One side of a robot's wrist has an opening through which fitters reach the plugs and wires. Design its cover; 400 are needed a year.

The tilt axis is the datum, and x runs to the rear. The opening is an oblong with round ends of 83 mm radius, centred at x = 0 and x = 207 mm. The milled rim round it has the same centres and reaches out to 97 mm radius. It may be tapped anywhere. A rubber gasket, 0.8 mm thick when squeezed, lies between. Wires run close behind the opening, so nothing may project inwards.

Some customers add a process cable. Its bracket takes two M6 screws, at x = 70, 35 mm above the axis, and at x = 242, level with it. Expect spatter, dust and the odd knock. Weight at the wrist reduces what the robot can lift.

A flat plate is enough, because nothing may reach inwards and the rim is flat. I use 6061-T6 for its weight, laser-cut, drilled in a jig and painted.

The thickness is 8 mm. That gives the bracket's two M6 screws full threads in the plate itself, with no inserts, and keeps the plate stiff enough to press the gasket between its screws. When no bracket is fitted, short screws close both threads.

The outline follows the rim with 98 mm radius, so it covers the edge by 1 mm. The rim is only 14 mm wide, from 83 to 97 mm, and the screws sit on its middle at 90 mm. Ten M5 screws go round: four at each end and one halfway along each straight side. No two neighbours are more than 104 mm apart.

The part in OpenSCAD (millimetres):

```openscad
// Wrist cable cover. The origin is on the tilt axis, in the face that lies on the gasket; x runs to the rear, y down and z outwards.

$fn = 96;
eps = 0.01;

CLEARANCE_M5 = 5.5;  // ISO 273
DRESS_SCREW_D = 6;

GEAR_MODULE = 3;
TILT_WHEEL_R = GEAR_MODULE * 51 / 2;
TILT_IDLER_R = GEAR_MODULE * 32 / 2;
TILT_PINION_R = GEAR_MODULE * 23 / 2;

FORK_R = 97;
FORK_COVER_SHEET = 8;
IDLER_SPOT = [TILT_WHEEL_R + TILT_IDLER_R, 0];
GEARHEAD_SPOT = [IDLER_SPOT[0] + TILT_IDLER_R + TILT_PINION_R, 0];

function polar(radius, angle, at = [0, 0]) = at + radius * [cos(angle), sin(angle)];

FORK_SPOTS = [
    for (a = [90, 150, 210, 270]) polar(90, a),
    for (a = [-90, -30, 30, 90]) polar(90, a, GEARHEAD_SPOT),
    [103, 90],
    [103, -90]
];
WRIST_DRESS_SPOTS = [[70, -35], [242, 0]];  // close the threads for a process cable's bracket

module slot(a, b, width) {
    hull()
        for (end = [a, b])
            translate(end) circle(d = width, $fn = 360);
}

module holes(d, spots) {
    for (spot = spots)
        translate([spot[0], spot[1], -eps])
            cylinder(d = d, h = FORK_COVER_SHEET + 2 * eps);
}

difference() {
    linear_extrude(FORK_COVER_SHEET)
        slot([0, 0], GEARHEAD_SPOT, 2 * (FORK_R + 1));
    holes(CLEARANCE_M5, FORK_SPOTS);
    holes(DRESS_SCREW_D, WRIST_DRESS_SPOTS);
}
```
